- Holds one fixing point of a plastic canopy to the floor plate of a spraying quadcopter.
- Datum: the plate's top face, at the centre of a 3.4 mm hole. An M3 x 8 screw comes up through the 3 mm plate.
- The canopy's wall is 2 mm thick and leans inward by 2°. At the plate, its inner face is 5 mm from the hole's centre.
- An M4 x 12 button screw goes through the wall, square to it, 25 mm up. It is undone at every service.
- Load: the canopy weighs under 0.6 kg and is shared by four points, so about 3 N each in a hard landing, plus the pull of hands lifting it.
- Damp, with traces of pesticide.
- 12,000 a year.

The load is tiny. What matters is a flat face that meets a leaning wall, and a thread that lasts through many services.

Square bar gives the face for nothing, so I saw the post from 10 mm 6061-T6, 32 mm long, and anodise it. The saw cuts the foot at 2°. The whole post then leans with the canopy, and its side lies flat on the wall without bending the plastic.

The M4 thread goes straight across, 25 mm up, and uses the full 10 mm of metal. The bar runs on 7 mm above it. The foot has a blind M3 thread, 8 mm deep in an 11 mm hole, which takes the 5 mm of screw that comes through the plate. It is drilled square to the mitred foot, so that the screw's head sits flat under the plate. It ends well below the cross hole.

The part in OpenSCAD (millimetres):

```openscad
// Canopy post. Its foot is mitred, so that it leans with the canopy's skirt.

$fn = 96;
eps = 0.01;

CORE = 2.5;  // tap drill
ARM_Z = 486;
PLATE_GAP = 50;
FLOOR_Z = ARM_Z - PLATE_GAP / 2;
SKIRT_DRAFT = 2;
CANOPY_SCREW_Z = 486;
POST_W = 10;
POST_H = 32;
POST_THREAD = 8;
POST_DRILL = 11;

POST_LEAN = [0, SKIRT_DRAFT, 0];
POST_SCREW = CANOPY_SCREW_Z - FLOOR_Z;

function drill_point(d) = d / 2 / tan(59);

// A blind thread going down from z = 0, with the drill's point under it.
module tapped_hole(d, thread, drill) {
    rotate_extrude()
        polygon([
            [0, eps],
            [d / 2, eps],
            [d / 2, -thread],
            [CORE / 2, -thread],
            [CORE / 2, -drill],
            [0, -drill - drill_point(CORE)]
        ]);
}

difference() {
    translate([-POST_W / 2, -POST_W / 2, -1])
        cube([POST_W, POST_W, POST_H + 1]);

    // mitred foot
    rotate(POST_LEAN)
        translate([-POST_W, -POST_W, -POST_W])
            cube([2 * POST_W, 2 * POST_W, POST_W]);

    // thread up into the foot
    rotate(POST_LEAN)
        rotate([180, 0, 0])
            tapped_hole(3, POST_THREAD, POST_DRILL);

    // canopy screw
    translate([0, 0, POST_SCREW])
        rotate([0, 90, 0])
            cylinder(d = 4, h = 2 * POST_W, center = true);
}
```
